Design the prop that sets the angle of a solar panel's folding leg. One end pivots on the panel; the other carries an M5 stud that slides in the leg's slot and is clamped by a knob.

- The leg turns about a pivot at 0. The prop's own pivot is 110 mm below it on the panel.
- Stowed, leg and prop hang parallel, and the stud must sit 310 mm below the leg's pivot. The leg then lies directly over the prop.
- The gap between the mounting face and the leg is 3.2 mm. The prop and its pivot's head must fit inside it.
- The pivot is a shouldered screw, 6 mm in diameter with a 90 degree head of 9 mm.
- The prop swings through 155 degrees. A backsheet lies 11.1 mm from its pivot axis, on the side away from the swing, and must not be touched.
- The leg is 15 mm wide.
- Pull along the prop reaches 170 N at the flattest tilt.

20,000 a year, for use outdoors.

The stowed position fixes the distance from pivot to stud: 310 - 110 = 200 mm. Flat 6063-T6 bar, 15 x 3 mm, hides under the leg and leaves 0.2 mm of play in the gap. It is sawn, drilled, countersunk and anodised.

The pivot hole is 6.1 mm, countersunk to 9.6 mm so that the screw's head sinks in and the leg can pass over it. About 23.6 mm2 of metal remains there, so 170 N gives 7.2 MPa.

The ends are left square, which saves a milling cut. The tail beyond the pivot is 6.5 mm long, so its corners sweep a radius of 9.9 mm and pass the backsheet with 1.2 mm to spare.

At the other end a plain 5 mm hole takes a self-clinching stud, pressed in after anodising. It adds no nut in the narrow gap.

The part in FreeCAD (millimetres):

```python
"""Stay: the prop. Its own pivot is the origin, 110 mm below the leg's; x runs to the stud, z from the mounting face toward the leg."""

import FreeCAD as App
import Part
from FreeCAD import Vector

HOLE_PLAY = 0.1
STAY_LENGTH = 200
STAY_BAR = (15, 3)
STAY_TAIL = 6.5
STAY_PIN = 6
STAY_SINK = 9.6
STUD = 5

width, thickness = STAY_BAR
stay = Part.makeBox(
    STAY_TAIL + STAY_LENGTH + width / 2, width, thickness, Vector(-STAY_TAIL, -width / 2, 0)
)

# Pivot hole with its 90 degree countersink
stay = stay.cut(Part.makeCylinder((STAY_PIN + HOLE_PLAY) / 2, thickness))
sink_depth = STAY_SINK / 2
stay = stay.cut(
    Part.makeCone(0, STAY_SINK / 2, sink_depth, Vector(0, 0, thickness - sink_depth))
)

# Stud hole
stay = stay.cut(Part.makeCylinder(STUD / 2, thickness, Vector(STAY_LENGTH, 0, 0)))

result = stay
Part.show(result)
```
